An installer lays eight wires in this piece, trims them, and sets it on a data jack, where two jaws press it home. With y from the jack's face and z from the cable axis, it sits on a plate at y 20.8 and slides over two towers, each 11.8 x 3.1 mm, centred at z ±4.8 and ending at y 26.2. In them stand contacts 0.46 thick, with tips at y 26, at x ±1.35 and ±4.05, zigzagging by 0.55 about the towers' centres. At each contact a slot 1.45 wide, open from y 22.5 to the tower's end, runs through the tower along z and takes the wire and what presses it in. A key on the plate, 1.2 x 2 and 3 tall, stands at x 5.15. The jaws are 14.4 wide inside and slide across its upper and lower back edges from y 27.8 on. Wires measure 0.9 to 1.4 mm over the insulation and arrive through the middle; pressing all eight in should take under 150 N. V-0 material, -40 to 70 °C, 1,000,000 a year.

Pressing eight wires in at once would put all their peaks together. I set the notches' seats 3.2 to 3.8 deep, in steps of 0.2, so that the wires enter two at a time. I estimate a peak of 135 N.

Each wire lies in notches 1.4 wide on both sides of its contact. Tapered ribs narrow them to about 0.7 and bite into the insulation, so the wires stay put while they are trimmed. Stuffers press on the wire close to the contact and leave a gap of 0.9 for the 0.46 strip.

The piece is 14.05 wide and 14.9 high, with 0.16 of play on the towers. Its back is 1.3 thick, with a 9 x 4.2 opening for the pairs. The back edges are rounded by 0.8, so the jaws slide on them instead of digging in.

A rib inside meets the plate's key if the piece is turned over. Everything opens along y, so PC-ABS V0 is moulded without slides.

The model, in FreeCAD:

```python
"""Wire organizer."""

from math import copysign, radians, sqrt, tan

import FreeCAD as App
import Part
from FreeCAD import Vector

DRAFT = 0.5
PLAY = 0.1
FLANGE_W = 14.05
HOUSING_L = 19.4
PRESS_Y = 27.9
CABLE_D = 9
IDC_PITCH, IDC_Z, IDC_JOG = 2.7, 4.8, 0.55  # each row zigzags, so that the wide bases pass each other
IDC_PLACES = [((k - 1.5) * IDC_PITCH, z - IDC_JOG * (-1) ** k) for z in (IDC_Z, -IDC_Z) for k in range(4)]
PLATE_Y = HOUSING_L + PLAY
PLATE_T = 1.3
TOWER_W = 11.8
TOWER_T = 3.1
KEY_T = 1.2
ORGANIZER_Y, ORGANIZER_BACK, ORGANIZER_H, ORGANIZER_T, FENCE_T = PLATE_Y + PLATE_T, PRESS_Y - PLAY, 14.9, 1.3, 1.1
WIRE_NOTCH, PINCH, STUFFER_W, BLADE_GAP, PAIR_HOLE_H, BACK_R, TOWER_PLAY = 1.4, 0.7, 1.1, 0.9, 4.2, 0.8, 0.16
SEATS = [3.2 + 0.2 * turn for turn in (0, 2, 3, 1, 1, 3, 2, 0)]


def narrowing(length):
    """Width that a drafted block loses over its length."""
    return 2 * length * tan(radians(DRAFT))


def rectangle(x, y, z, width, height):
    """Rectangular wire across the jack, centred on x and z."""
    w, h = width / 2, height / 2
    corners = [(-w, -h), (w, -h), (w, h), (-w, h), (-w, -h)]
    return Part.makePolygon([Vector(x + dx, y, z + dz) for dx, dz in corners])


def block(x, y, z, width, height, length):
    """Drafted block, widest at y; a negative length runs toward the socket's face."""
    less = narrowing(abs(length))
    return Part.makeLoft(
        [rectangle(x, y, z, width, height), rectangle(x, y + length, z, width - less, height - less)], True
    )


def outline(arcs):
    """Closed wire of arcs joined by straight lines."""
    edges = []
    for arc, following in zip(arcs, arcs[1:] + arcs[:1]):
        edges += [arc.toShape(), Part.LineSegment(arc.EndPoint, following.StartPoint).toShape()]
    return Part.Wire(edges)


def rounded_rectangle(y, width, height, radius):
    """Rectangular wire across the jack with rounded corners."""
    w, h = width / 2, height / 2
    inset = radius * (1 - sqrt(0.5))
    arcs = []
    for sx, sz in ((1, 1), (-1, 1), (-1, -1), (1, -1)):
        ends = [Vector(sx * w, y, sz * (h - radius)), Vector(sx * (w - radius), y, sz * h)]
        if sx != sz:
            ends.reverse()
        arcs.append(Part.Arc(ends[0], Vector(sx * (w - inset), y, sz * (h - inset)), ends[1]))
    return outline(arcs)


def slot(y, length, height):
    """Slot-shaped wire across the jack."""
    x, r = (length - height) / 2, height / 2
    return outline([
        Part.Arc(Vector(x, y, -r), Vector(x + r, y, 0), Vector(x, y, r)),
        Part.Arc(Vector(-x, y, r), Vector(-x - r, y, 0), Vector(-x, y, -r)),
    ])


floor_y = ORGANIZER_BACK - ORGANIZER_T
depth, gap = floor_y - ORGANIZER_Y, TOWER_T + TOWER_PLAY

less = narrowing(ORGANIZER_BACK - ORGANIZER_Y)
front = rounded_rectangle(ORGANIZER_Y, FLANGE_W, ORGANIZER_H, 0.8)
back = rounded_rectangle(ORGANIZER_BACK, FLANGE_W - less, ORGANIZER_H - less, 0.8 - less / 2)
organizer = Part.makeLoft([front, back], True)

# Rounded back edges, on which the jaws' press walls slide
envelope = Part.makeBox(2 * FLANGE_W, ORGANIZER_BACK, ORGANIZER_H, Vector(-FLANGE_W, 0, -ORGANIZER_H / 2))
envelope = envelope.makeFillet(BACK_R, [e for e in envelope.Edges if e.BoundBox.XLength > FLANGE_W])
organizer = organizer.common(envelope)

# Two gaps for the towers, and the room where the pairs fan out, with a rib as key
for z in (IDC_Z, -IDC_Z):
    organizer = organizer.cut(block(0, ORGANIZER_Y, z, TOWER_W + TOWER_PLAY, gap, depth))
room = block(0, ORGANIZER_Y, 0, TOWER_W + TOWER_PLAY, 2 * (IDC_Z - FENCE_T) - gap, depth)
key = block(
    -TOWER_W / 2, floor_y, 0, 2 * KEY_T + narrowing(depth), FENCE_T + narrowing(depth), -depth
)
organizer = organizer.cut(room.cut(key))

less = narrowing(ORGANIZER_T)
organizer = organizer.cut(
    Part.makeLoft(
        [slot(floor_y, CABLE_D, PAIR_HOLE_H), slot(ORGANIZER_BACK, CABLE_D - less, PAIR_HOLE_H - less)], True
    )
)

# Stuffers push each wire on both sides of its IDC; tapered ribs in the notches bite into its insulation and hold it
for (x, z), seat in zip(IDC_PLACES, SEATS):
    row, bite = copysign(IDC_Z, z), (WIRE_NOTCH - PINCH) / 2
    for low, high in ((row - gap / 2, z - BLADE_GAP / 2), (z + BLADE_GAP / 2, row + gap / 2)):
        organizer = organizer.fuse(
            block(x, floor_y, (low + high) / 2, STUFFER_W, high - low, seat - depth)
        )
    organizer = organizer.cut(block(x, ORGANIZER_Y, row, WIRE_NOTCH, gap + 3 * FENCE_T, seat))
    rib = Part.makeCone(bite, PLAY, seat - 2 * PLAY)
    rib.rotate(Vector(0, 0, 0), Vector(1, 0, 0), 90)
    ribs = []
    for side in (-1, 1):
        right = rib.translated(
            Vector(x + WIRE_NOTCH / 2, ORGANIZER_Y + seat, row + side * (gap + FENCE_T) / 2)
        )
        ribs += [right, right.rotated(Vector(x, 0, row), Vector(0, 1, 0), 180)]
    organizer = organizer.fuse(ribs)

result = organizer.removeSplitter()
Part.show(result)
```
